- Two of these stand inside a coffee machine's plastic case, left and right of a heater, and carry the brew unit on top.
- Datum: on the deck, midway between them; x fore and aft, y outward.
- Deck threads: M4 at x ±40, y = 63.
- The case lid's underside lies 166 mm up. Brew unit screws, M4, come down through it at x ±30, y = 28.
- Heater: reaches y = 31, stands 40 to 90 mm up, up to 95 °C; the case must be screened from it. Its leads and the pump's, at 230 V, cross at the bottom.
- Case wall: inside face at y = 76. A control box, 70 x 70 x 20 mm, hangs on one frame by M4 screws 68 and 152 mm up.
- Load: a guest's 100 N on the brew lever, up or down, 159 mm ahead of the datum. The lever swings up 80 degrees to a stop; there the same 100 N pushes aft, about 400 mm up.
- Needed: 40 a year.

The lever's force must go to the deck and not into the plastic case. A Z folded from 3 mm 5052-H32 is drawn for that: foot outward, web upright at y = 47 to 50, top flange inward under the lid. The web, 100 mm long, also screens the case from the heater, 16 mm away.

While the lever is down, lifting it is the worse case: it pulls the front pair of feet up with 100 x (159 + 40)/80 = 249 N, or 125 N a foot. At 13 mm from the web, on a foot 22 mm wide, that is about 50 MPa, against a yield of about 190.

With the lever up against its stop, the load is heavier, and it sets the sheet's thickness: the push aft pulls the front pair up with 100 x 400/80 = 500 N, or 250 N a foot. In 2 mm sheet that would be about 220 MPa, 30 over the yield; in 3 mm it is about 100 MPa.

A gap 56 mm wide and 52 mm high splits the bottom into two legs and lets the leads through. They carry 230 V and the cut edge is bare, so a slotted nylon edge strip for 3 mm sheet is pushed onto the web round the gap before they go in.

The gap also leaves the heater's lowest 12 mm unscreened. The case wall is 45 mm from it there: of the 600 W/m² that a black surface at 95 °C sheds to a room at 25 °C, less than a fifth reaches any spot of the wall. At a loss of some 15 W/m² per degree from its two faces, 120 W/m² warms it by about 8 °C, which the plastic bears. Clinch nuts in the top take the brew unit's screws, and two in the web the control box. All holes lie evenly about the middle, so one piece, turned round, serves both sides.

The model, in build123d, without the bought edge strip:

```python
"""Machine frame. One of two halves that take the lever's force and shield the case from the heater"""

from build123d import *

CLEAR = {3: 3.4, 4: 4.5, 5: 5.5, 6: 6.6, 8: 9}  # ISO 273 medium
CLINCH = {4: (5.4, 7.9, 2), 5: (6.4, 8.7, 2), 6: (8.7, 11, 4)}  # self-clinching nut: shank, body, height


def grid(along, across, at=(0, 0)):
    """The corners of a rectangle of holes, or a pair if one pitch is 0."""
    return [(at[0] + x, at[1] + y) for x in sorted({-along / 2, along / 2}) for y in sorted({-across / 2, across / 2})]


FRAME_T = 3  # at 2 the front feet would yield under a push on the raised lever
FOOT_T = 8
CASE_W = 160
CASE_H = 166
FRAME_X, FRAME_L, FRAME_W, FRAME_FOOT = -17, 100, 100, 72
FRAME_SCREWS = grid(80, 126, (FRAME_X, 0))
BREW_SCREWS = grid(60, 56, (FRAME_X, 0))
CONTROL_Z, CONTROL_HOLES = 110, 84  # on the frame's right half


def block(x, y, z, r=0, mode=Mode.ADD, plane=Plane.XY):
    """A pad or pocket between two x, two y and two z; one number is a centred width. r rounds its upright edges."""
    (x0, x1), (y0, y1), (z0, z1) = (span if isinstance(span, tuple) else (-span / 2, span / 2) for span in (x, y, z))
    with BuildSketch(plane.offset(z0)) as outline:
        with Locations(((x0 + x1) / 2, (y0 + y1) / 2)):
            RectangleRounded(x1 - x0, y1 - y0, r) if r else Rectangle(x1 - x0, y1 - y0)
    extrude(outline.sketch, z1 - z0, dir=plane.z_dir, mode=mode)


def pocket(x, y, z, r=0, plane=Plane.XY):
    block(x, y, z, r, Mode.SUBTRACT, plane)


def bosses(points, d, z0, z1, plane=Plane.XY, mode=Mode.ADD):
    with BuildSketch(plane.offset(z0)) as circles:
        with Locations(*points):
            Circle(d / 2)
    extrude(circles.sketch, z1 - z0, dir=plane.z_dir, mode=mode)


def holes(points, d, z0=0, z1=FOOT_T, plane=Plane.XY):
    bosses(points, d, z0, z1, plane, Mode.SUBTRACT)


def folded(corners, t, width, plane, r=None):
    """Sheet whose middle runs through the corners in that plane. The inside radius is one thickness unless r is given."""
    start, end = width if isinstance(width, tuple) else (-width / 2, width / 2)
    with BuildSketch(plane.offset(start)) as section:
        with BuildLine():
            FilletPolyline(*corners, radius=(r or t) + t / 2)
        trace(line_width=t)
    extrude(section.sketch, end - start, dir=plane.z_dir)


def shifted(points, x, y=0):
    return [(u + x, v + y) for u, v in points]


y, t = (FRAME_W - FRAME_T) / 2, FRAME_T / 2
with BuildPart() as frame:
    folded([(FRAME_FOOT, t), (y, t), (y, CASE_H - t), (14, CASE_H - t)], FRAME_T, FRAME_L, Plane.YZ)
    holes(shifted(FRAME_SCREWS[1::2], -FRAME_X), CLEAR[4])
    holes(shifted(BREW_SCREWS[1::2], -FRAME_X), CLINCH[4][0], CASE_H - FRAME_T, CASE_H)
    holes(grid(0, CONTROL_HOLES, (0, CONTROL_Z)), CLINCH[4][0], -FRAME_W, 0, Plane.XZ)
    pocket(56, (-10, 52), (-CASE_W, 0), 6, Plane.XZ)  # leads to heater and pump; an edge strip lines the web here

result = frame.part
```
